The rear hood of a ring bending machine stands on a welded steel deck and comes off every month so that the gears can be greased. Design what its side screws hold on to.

- One piece on each side, 300 a year.
- Each side of the hood is a flat, upright skirt of 2 mm sheet. Two M6 x 12 button screws pass through it, 385 mm apart and 12 mm above the deck.
- The deck is 10 mm mild steel and can be welded on, but its underside is hard to reach once the machine is built.
- Free room, from the front screw: 50 mm forward, 480 mm rearward, 30 mm inward from the skirt and 40 mm up.
- The load is the hood's weight and knocks from stock. The threads must survive monthly use.

The screws need a thread that stays put when the hood is lifted away, close behind the skirt and fixed from above. A flat bar welded to the deck does this. I use S235, 10 x 25 mm, sawn to 400 mm.

The 10 mm thickness takes all of the screw that comes through the sheet: 12 − 2 = 10 mm, or 1.7 diameters of M6, which is plenty for repeated use in mild steel. Both threads sit in one bar, so their 385 mm spacing is drilled once and does not depend on the welder. The bar runs 7.5 mm past each screw.

The holes lie 12 mm above the bar's foot. That leaves 9 mm of steel under them, so a fillet weld along the deck stays clear of the threads. The weld goes on the bar's inner side only: the skirt comes down to the deck close against the outer side, and a fillet there would hold the hood off. Both holes go straight through, which makes tapping simple and lets dirt out. One bar serves either side.

CAD program (build123d, mm):

```python
"""Hood rail. Flat bar on the deck that takes the hood's screws.

The origin lies on the deck at the bar's front end, 7.5 before the front screw, in the middle of the bar's thickness; y runs rearward.
BASE_H and SKIRT_Z are heights above the floor; HOOD_SCREW_YS and HOOD_RAIL_Y count from the front of the machine's base.
"""

from build123d import *

RIGHT = (1, 0, 0)
LEFT = (-1, 0, 0)
REAR = (0, 1, 0)
UP = (0, 0, 1)
ORIGIN = (0, 0, 0)
CUT = Mode.SUBTRACT
BASE_H = 720
SKIRT_Z = 732
HOOD_SCREW_YS = (270, 655)
HOOD_RAIL_T, HOOD_RAIL_H, HOOD_RAIL_Y, HOOD_RAIL_L = 10, 25, 262.5, 400


def at(point, axis=UP, x_dir=None):
    """The place at a point whose z runs along axis."""
    return Location(Plane(origin=point, x_dir=x_dir or (UP if abs(Vector(axis).Z) < 1e-6 else RIGHT if abs(Vector(axis).X) < 1e-6 else REAR), z_dir=axis))


def block(x0, x1, y0, y1, z0, z1, mode=Mode.ADD):
    with Locations(((x0 + x1) / 2, (y0 + y1) / 2, (z0 + z1) / 2)):
        Box(abs(x1 - x0), abs(y1 - y0), abs(z1 - z0), mode=mode)


def holes(starts, along, *section):
    """Holes of one half section, (diameter, depth) from the mouth inward."""
    face = Face(Wire.make_polygon([ORIGIN, *((d / 2, 0, z) for d, z in section)]))
    with Locations(*[at(start, along) for start in starts]):
        add(Solid.revolve(face, 360, Axis.Z), mode=CUT)


def bore(starts, along, d, depth):
    holes(starts, along, (d, 0), (d, depth), (0, depth))


with BuildPart() as part:
    block(-HOOD_RAIL_T / 2, HOOD_RAIL_T / 2, 0, HOOD_RAIL_L, 0, HOOD_RAIL_H)
    bore([(HOOD_RAIL_T / 2, y - HOOD_RAIL_Y, SKIRT_Z - BASE_H) for y in HOOD_SCREW_YS], LEFT, 6, HOOD_RAIL_T)

result = part.part
```
